An air filter-regulator has to hang beside a steel beam where an operator can turn its knob.

- The regulator has a threaded neck of 36 mm, 14 mm long, above a flat shoulder. A panel nut 44 mm across and 8 mm high clamps it from above.
- The neck's axis stands 66 mm out from the beam's vertical face.
- The beam offers two M5 threads, 58 mm apart and centred on the neck, 22 mm above the shoulder.
- The regulator's body is 53 mm square and hangs below the shoulder. Nothing may obstruct it.
- Regulator and fittings weigh about 0.5 kg. Allow for a 50 N pull on a hose or the knob.
- One per machine, 200 machines a year.

A shelf with one upturned flange does the job, so I laser-cut it from 2 mm DC01, fold it once and powder-coat it.

The flange is 76 mm wide and 34 mm high, which puts metal round both M5 screws at 22 mm. The shelf has a 36.5 mm hole for the neck and takes 2 mm of its 14 mm length, leaving room for the 8 mm nut. From the bend it narrows to 52 mm at the front, with 12 mm corner radii because hands reach past it. In front of the hole 7.7 mm remains, so the nut bears on full metal.

The weakest place under a pull is the bend: 55 N, with the regulator's weight, × 62 mm over a 76 × 2 mm section gives about 67 MPa, well inside what mild sheet steel bears.

CAD program (CadQuery, mm):

```python
"""Regulator bracket."""

import math
import cadquery as cq

CLEAR = {3: 3.4, 4: 4.5, 5: 5.5, 6: 6.6, 8: 9, 10: 11, 12: 13.5, 20: 22}  # ISO 273 medium
SHEET = 2
TUBE_W = 160
REGULATOR_AT, REGULATOR_NECK, REGULATOR_BRACKET_W, REGULATOR_BRACKET_H = (-135, 146, 399), 36, 76, 34
REGULATOR_SCREWS = [(x, TUBE_W / 2 + SHEET - REGULATOR_AT[1], 22) for x in (-58 / 2, 58 / 2)]


def flange(root, width, t, outside):
    """A plain flange along the panel's edge at y = root that stands 'outside' high, measured over the bend."""
    r = t  # inside radius of the bend
    c = math.sqrt(0.5)
    return (
        cq.Workplane("YZ")
        .moveTo(root, 0)
        .threePointArc((root - (r + t) * c, (r + t) * (1 - c)), (root - r - t, r + t))
        .lineTo(root - r - t, outside)
        .lineTo(root - r, outside)
        .lineTo(root - r, r + t)
        .threePointArc((root - r * c, r + t - r * c), (root, t))
        .close()
        .extrude(width / 2, both=True)
    )


half, root = REGULATOR_BRACKET_W / 2, TUBE_W / 2 + 2 * SHEET - REGULATOR_AT[1]

panel = (
    cq.Workplane("XY")
    .polyline([(-half, root), (half, root), (26, 26), (-26, 26)])
    .close()
    .extrude(SHEET)
    .edges("|Z")
    .edges(">Y")
    .fillet(12)
)
neck = cq.Workplane("XY").circle(REGULATOR_NECK / 2 + 0.25).extrude(SHEET)
screws = (
    cq.Workplane("XZ", origin=(0, REGULATOR_SCREWS[0][1], 0))
    .pushPoints([(x, z) for x, y, z in REGULATOR_SCREWS])
    .circle(CLEAR[5] / 2)
    .extrude(SHEET)
)

bracket = (
    panel.cut(neck)
    .union(flange(root, REGULATOR_BRACKET_W, SHEET, REGULATOR_BRACKET_H))
    .cut(screws)
)

result = bracket
```
